A rubber flap sweeps the steel ahead of our weld probe. It wears and gets changed in the field, but the probe's shell is printed plastic and shouldn't have screws worked in it every time. Design the adapter that stays on the shell.

Heights are from the steel, sideways positions from the middle. The shell's front is flat and upright from 20 to 55 mm, and about 100 mm wide. It has two M3 inserts at ±24 mm, 42.5 mm high. The flap and its clamping bar go in front of your piece. They reach up to 38 mm and are held by three M3 screws at -30, 0 and 30 mm, 33 mm high. The shell has shallow pockets behind those, in case the tips come through.

If the crawler runs into a wall, the bar is pushed back with 100 N. Wet and gritty; 100 a year.

What's needed is metal thread for three screws that are often undone, so the adapter is a flat aluminium plate. At 4 mm thick it gives M3 eight full turns.

It measures 72 x 25 mm and reaches from 26 to 51 mm above the steel. That takes in both rows of holes, with 6 mm from the outer flap screws to the edge. Two 3.4 mm clearance holes match the inserts. Their screw heads are 5.5 mm across, so they start at 39.75 mm and stay clear of the flap and bar. Both can be changed without touching the inserts.

A bump of 100 N presses the plate flat against the shell and doesn't load the screws.

The plate is laser-cut from 6061-T6 sheet with 3 mm corners, then drilled and tapped in a jig and anodised against the wet.

The model, in FreeCAD:

```python
"""Flap plate, lying on its back: X runs sideways from the middle, Y is the height above the steel, and Z points forward from the shell's front."""

import FreeCAD as App
import Part
from FreeCAD import Vector

SIDES = (1, -1)  # left, right
CLEARANCE = {2: 2.4, 2.5: 2.9, 3: 3.4, 4: 4.5}  # ISO 273 medium
FLAP_PLATE_W, FLAP_PLATE_Z, FLAP_PLATE_T, FLAP_PLATE_SCREWS = 72, (26, 51), 4, [(s * 24, 42.5) for s in SIDES]
FLAP_SCREWS = [(x, 33) for x in (-30, 0, 30)]


def drill(d, points):
    """A through hole of diameter d at each point."""
    return [Part.makeCylinder(d / 2, FLAP_PLATE_T, Vector(x, y, 0)) for x, y in points]


plate = Part.makeBox(FLAP_PLATE_W, FLAP_PLATE_Z[1] - FLAP_PLATE_Z[0], FLAP_PLATE_T, Vector(-FLAP_PLATE_W / 2, FLAP_PLATE_Z[0], 0))
plate = plate.makeFillet(3, [e for e in plate.Edges if e.BoundBox.ZLength > FLAP_PLATE_T / 2])
plate = plate.cut(drill(CLEARANCE[3], FLAP_PLATE_SCREWS) + drill(3, FLAP_SCREWS))

result = plate
Part.show(result)
```
